A jaw coupling, 54 mm across, spins at 1,700 rpm between a drum's bearing and its motor. It needs covering above and below; one design should do for both, so 3,000 a year.

Measure from the shaft's axis, and along it from the bearing retainer's flat face. The coupling runs from 9 to 65 mm. The motor's spigot starts at 81 mm. The retainer's cup, 55 mm across, reaches to 7 mm.

Ledges stand 58 to 87 mm out on each side, from 19 mm onward. They are 20 mm thick, centred on the axis, with M5 holes tapped right through at 26 and 40 mm along, 70 mm out. Past 57 mm, only 34 mm each side of the axis is free. Bolt heads 43 mm out reach 9 mm above the axis near the retainer.

Fingers must not get in, and removal must need a tool.

Two equal covers, one turned over, close the coupling from both sides. Each is a folded hat in 1.21 mm DC01 sheet, which only has to keep fingers out. It is laser-cut, bent four times, tumbled and painted.

The roof stands 32 mm from the axis, 5 mm clear of the coupling. The sides slope at 60 degrees and stay equally clear, and the shape narrows enough to enter the opening toward the motor. The roof runs from 1.4 to 80 mm along, so only narrow gaps remain at the retainer and the spigot.

The feet lie level, 10 mm above the axis, just over the bolt heads. They reach 81 mm out and stop at 55 mm along, short of where the opening narrows.

One screw hole is at 26 mm on one side, the other at 40 mm on the other. When the second cover is turned over, its screws fall in the two holes that the first leaves free.

The model, in CadQuery:

```python
"""Coupling guard. The shaft's axis is the x axis, and x = 0 lies 30.9 mm along from the retainer's flat face."""

from math import cos, radians, sin
import cadquery as cq

THIN = 1.21
RADIUS = 1.5  # inside the bends
GUARD_SPAN = (-29.5, 49)
GUARD_FOOT = 24.5
GUARD_SCREWS = [(-5, 70), (9, -70)]
LEDGE_H = 10


def around(centre, r, angle):
    """The point (y, z) at r from a bend's centre, angle degrees from upright."""
    return centre[0] + r * sin(radians(angle)), centre[1] + r * cos(radians(angle))


top, (start, end), wide, slope = 32, GUARD_SPAN, 18, 60
outer = RADIUS + THIN
side_l = (top - LEDGE_H - (RADIUS + outer) * (1 - cos(radians(slope)))) / sin(radians(slope))
foot_y = wide + (RADIUS + outer) * sin(radians(slope)) + side_l * cos(radians(slope))
upper_bend = (wide, top - RADIUS)
lower_bend = (foot_y, LEDGE_H + outer)

# Half of the top with its sloping side
hood = (
    cq.Workplane("YZ", origin=(start, 0, 0))
    .moveTo(0, top)
    .lineTo(wide, top)
    .threePointArc(around(upper_bend, RADIUS, slope / 2), around(upper_bend, RADIUS, slope))
    .lineTo(*around(lower_bend, -outer, slope))
    .lineTo(*around(lower_bend, -RADIUS, slope))
    .lineTo(*around(upper_bend, outer, slope))
    .threePointArc(around(upper_bend, outer, slope / 2), (wide, top + THIN))
    .lineTo(0, top + THIN)
    .close()
    .extrude(end - start)
)

# The foot and its bend, shorter than the side
foot = (
    cq.Workplane("YZ", origin=(start, 0, 0))
    .moveTo(*around(lower_bend, -outer, slope))
    .threePointArc(around(lower_bend, -outer, slope / 2), (foot_y, LEDGE_H))
    .lineTo(foot_y + 48, LEDGE_H)
    .lineTo(foot_y + 48, LEDGE_H + THIN)
    .lineTo(foot_y, LEDGE_H + THIN)
    .threePointArc(around(lower_bend, -RADIUS, slope / 2), around(lower_bend, -RADIUS, slope))
    .close()
    .extrude(GUARD_FOOT - start)
)

screws = (
    cq.Workplane("XY", origin=(0, 0, LEDGE_H))
    .pushPoints(GUARD_SCREWS)
    .circle(5.5 / 2)
    .extrude(THIN)
)

guard = hood.union(foot).mirror("XZ", union=True).cut(screws)

result = guard
```
